The upper housing of a sewer robot holds gas at up to 0.5 bar. From the front axle's middle (x across, y rearward, z up), it seats at z 32 on a deck 198 wide, y -49 to 450, with M5 threads at x ±92.5, every 96 from y -40, and covers a board 156 wide. A gear case meets it at y -50 on axis z 68 (48 mm spigot; four M6 at radius 55, 22° off horizontal), and a 41.3 mm shaft runs back to a bulkhead hung at z 58 (M5 at x ±55, y 276.5; dowels at y 287.5). Covers sit at y 450 (seal 86 × 53; M5 at x ±53, z 46 and 90) and z 100, centred on y 380 (seal 90 × 98; M5 at x ±54.5, y 329, 380, 431); a 58 mm motor can lies above, axis z 125.75, to y 55 and on to y 156 at 50 mm diameter, its bracket on M5 at x ±54.5, y 162, and two M8 eyes at x ±46, y 101 lift 750 N each.

Gas pressure, hoisting and five sealed or located neighbours all meet here, so the hood is milled from one block of 6061 and anodised. With no welds, gas can leak only at the seals. So much comes out of the block that it can still warp, so the seal faces are cut last, after roughing.

It is stepped: low wings 64 mm above the axles, and a ridge 120 mm wide for the shaft. The ridge's roof is 5 mm thick; 0.5 bar over a 100 mm span bends it with about 10 MPa. The same pressure pulls at the seam with 4.2 kN, or 350 N on each of twelve M5 screws. The side walls are 16 mm thick, so that the screws stand outside the seal.

From the front to y 125 the ridge is cut down to 96 mm, and the motor can clears it by 0.75 mm. The lifting eyes stand on this low part. A 5 mm roof could not hold their threads, so two pads 22 mm thick are left under them, and the 15 mm threads stay blind. Inside corners have a radius of 10 mm for a long cutter.

CAD program (CadQuery, mm):

```python
"""Hood."""

import math
import cadquery as cq

METRIC = {2: (0.4, 3.8, 1.5, 2.2, 4.4), 3: (0.5, 5.5, 2.5, 3.4, 6), 4: (0.7, 7, 3, 4.5, 8), 5: (0.8, 8.5, 4, 5.5, 9.5), 6: (1, 10, 5, 6.6, 11), 8: (1.25, 13, 6, 9, 15), 10: (1.5, 16, 8, 11, 18)}
SINK = 5.5  # counterbore depth of an M5 head
LEAD = 0.4  # lead-in of seats and spigots
DOWEL = 6
DOWEL_LENGTH = 16
DOWEL_TIGHT = DOWEL - 0.02
REAR = 450
DECK_X = 99
DECK = 32
HOOD_FRONT, SHOULDER = -50, 64
RIDGE_X, RIDGE, RIDGE_WALL, ROOF = 60, 100, 10, 5
SADDLE, SADDLE_END = 96, 125  # the ridge is lower under the roll gearhead
HOOD_ROOM_X, HOOD_ROOM_Y, WING_ROOF = 83, (-32, 434), 58
BULKHEAD_SCREWS, BULKHEAD_DOWELS = [(x, 276.5) for x in (-55, 55)], [(x, 287.5) for x in (-55, 55)]
HOOD_SCREWS = [(x, -40 + 96 * k) for x in (-92.5, 92.5) for k in range(6)]
HOIST_X, HOIST_Y, HOIST_PAD = 46, 101, (36, 12, SADDLE - 22)  # two eyes abreast of the centre of mass; the pads under them: inner edge, half length, underside
HATCH_Y = 380
HATCH_OPENING = (80, 88)
HATCH_SCREWS = [(x, y) for x in (-54.5, 54.5) for y in (-51, 0, 51)]
TAIL_OPENING = (80, 48)
TAIL_SCREWS = [(x, y) for x in (-53, 53) for y in (-22, 22)]
HEAD_Z = 68
ROLL_MOTOR_FACE = 54
ROLL_SCREW_R = 55
ROLL_CASE_ANGLES = (22, 158, 202, 338)
ROLL_SPIGOT = 48
ROLL_GEARHEAD = 92
CAN_LENGTH = ROLL_GEARHEAD + 10
CAN_STUB = 12
CAN_LID = 108
CAN_END = CAN_LENGTH + CAN_LID - ROLL_MOTOR_FACE
CAN_SCREWS = [(x, CAN_END + CAN_STUB / 2) for x in (-54.5, 54.5)]
Y = (0, 1, 0)
Z = (0, 0, 1)
FORWARD = (0, -1, 0)
DOWN = (0, 0, -1)


def polar(radius, angles, centre=(0, 0)):
    return [(centre[0] + radius * math.cos(math.radians(a)), centre[1] + radius * math.sin(math.radians(a))) for a in angles]


def seats(points, normal):
    """Places whose z points out of the work."""
    return [cq.Location(cq.Plane(p, (1, 0, 0), normal)) for p in points]


def on_top(points, z):
    return seats([(x, y, z) for x, y in points], Z)


def beneath(points, z):
    return seats([(x, y, z) for x, y in points], DOWN)


def slab(xs, ys, zs, radius=0):
    block = (
        cq.Workplane("XY", origin=(sum(xs) / 2, sum(ys) / 2, zs[0]))
        .rect(xs[1] - xs[0], ys[1] - ys[0])
        .extrude(zs[1] - zs[0])
    )
    return block.edges("|Z").fillet(radius) if radius else block


def either(half):
    return -half, half


def holes(places, *points):
    """Holes of this (radius, depth) profile."""
    profile = [(0, 0)] + [(r, -depth) for r, depth in points]
    if points[-1][0] > 0:
        profile.append((0, -points[-1][1]))
    tool = cq.Workplane("XZ").polyline(profile).close().revolve(360, (0, 0, 0), (0, 1, 0)).val()
    return cq.Workplane("XY").newObject([tool.moved(place) for place in places])


def drill_point(d, depth):
    return (d / 2, depth), (0, depth + d / 2 * math.tan(math.radians(20)))


def drill(places, d, depth):
    return holes(places, (d / 2, 0), (d / 2, depth))


def bore(places, d, depth):
    return holes(places, (d / 2 + LEAD, 0), (d / 2, LEAD), (d / 2, depth))


def dowel_holes(places, d=DOWEL_TIGHT, depth=DOWEL_LENGTH / 2 + 0.5):
    core = round(d - 0.2, 1)
    return holes(places, (d / 2 + LEAD, 0), (d / 2, LEAD), (d / 2, depth), (core / 2, depth), *drill_point(core, depth + 0.7))


def tap(places, size, depth):
    """Blind threads, with the core hole 1.6 pitches deeper."""
    core = round(size - METRIC[size][0] + 0.01, 1)
    return holes(places, (size / 2, 0), (size / 2, depth), (core / 2, depth), *drill_point(core, depth + 1.6 * METRIC[size][0]))


def screw_holes(places, size, depth, sink):
    clear, head = METRIC[size][3] / 2, METRIC[size][4] / 2
    return holes(places, (head, 0), (head, sink), (clear, sink), (clear, depth))


wall, (pad, half, under) = RIDGE_X - RIDGE_WALL, HOIST_PAD
flank = [(wall, HOOD_ROOM_Y[0]), (wall, HOIST_Y - half), (pad, HOIST_Y - half), (pad, HOIST_Y + half), (wall, HOIST_Y + half), (wall, HOOD_ROOM_Y[1])]
ridge_room = (
    cq.Workplane("XY", origin=(0, 0, under))
    .polyline(flank + [(-x, y) for x, y in flank[::-1]])
    .close()
    .extrude(SADDLE - ROOF - under)
    .edges("|Z")
    .edges("<X or >X")
    .fillet(10)
)
tail_opening = (
    cq.Workplane("XZ", origin=(0, REAR, HEAD_Z))
    .slot2D(*TAIL_OPENING)
    .extrude(REAR - HOOD_ROOM_Y[1])
)
front = seats([(0, HOOD_FRONT, HEAD_Z)], FORWARD)

hood = (
    slab(either(DECK_X), (HOOD_FRONT, REAR), (DECK, SHOULDER), 3)
    .union(slab(either(RIDGE_X), (HOOD_FRONT, REAR), (SHOULDER, RIDGE)))
    .cut(slab(either(HOOD_ROOM_X), HOOD_ROOM_Y, (DECK, WING_ROOF), 10))
    .cut(slab(either(wall), HOOD_ROOM_Y, (WING_ROOF, under), 10))
    .cut(ridge_room)
    .cut(slab(either(wall), (SADDLE_END + ROOF, HOOD_ROOM_Y[1]), (SADDLE - ROOF, RIDGE - ROOF), 10))
    .cut(slab(either(RIDGE_X), (HOOD_FRONT, SADDLE_END), (SADDLE, RIDGE)))
    .cut(tap(on_top([(x, HOIST_Y) for x in either(HOIST_X)], SADDLE), 8, 15))  # DIN 580 M8
    .cut(slab(either(HATCH_OPENING[0] / 2), [HATCH_Y + v for v in either(HATCH_OPENING[1] / 2)], (RIDGE - ROOF, RIDGE), 10))
    .cut(tail_opening)
    .cut(bore(front, ROLL_SPIGOT, 5))
    .cut(drill(front, 43, HOOD_ROOM_Y[0] - HOOD_FRONT))
    .cut(tap(beneath(BULKHEAD_SCREWS, WING_ROOF), 5, 11))
    .cut(dowel_holes(beneath(BULKHEAD_DOWELS, WING_ROOF)))
    .cut(tap(seats([(x, HOOD_FRONT, HEAD_Z + z) for x, z in polar(ROLL_SCREW_R, ROLL_CASE_ANGLES)], FORWARD), 6, 12))
    .cut(tap(seats([(x, REAR, HEAD_Z + z) for x, z in TAIL_SCREWS], Y), 5, 10))
    .cut(tap(on_top([(x, HATCH_Y + y) for x, y in HATCH_SCREWS] + CAN_SCREWS, RIDGE), 5, 10))
    .cut(screw_holes(on_top(HOOD_SCREWS, SHOULDER), 5, SHOULDER - DECK, SINK))
)

result = hood
```
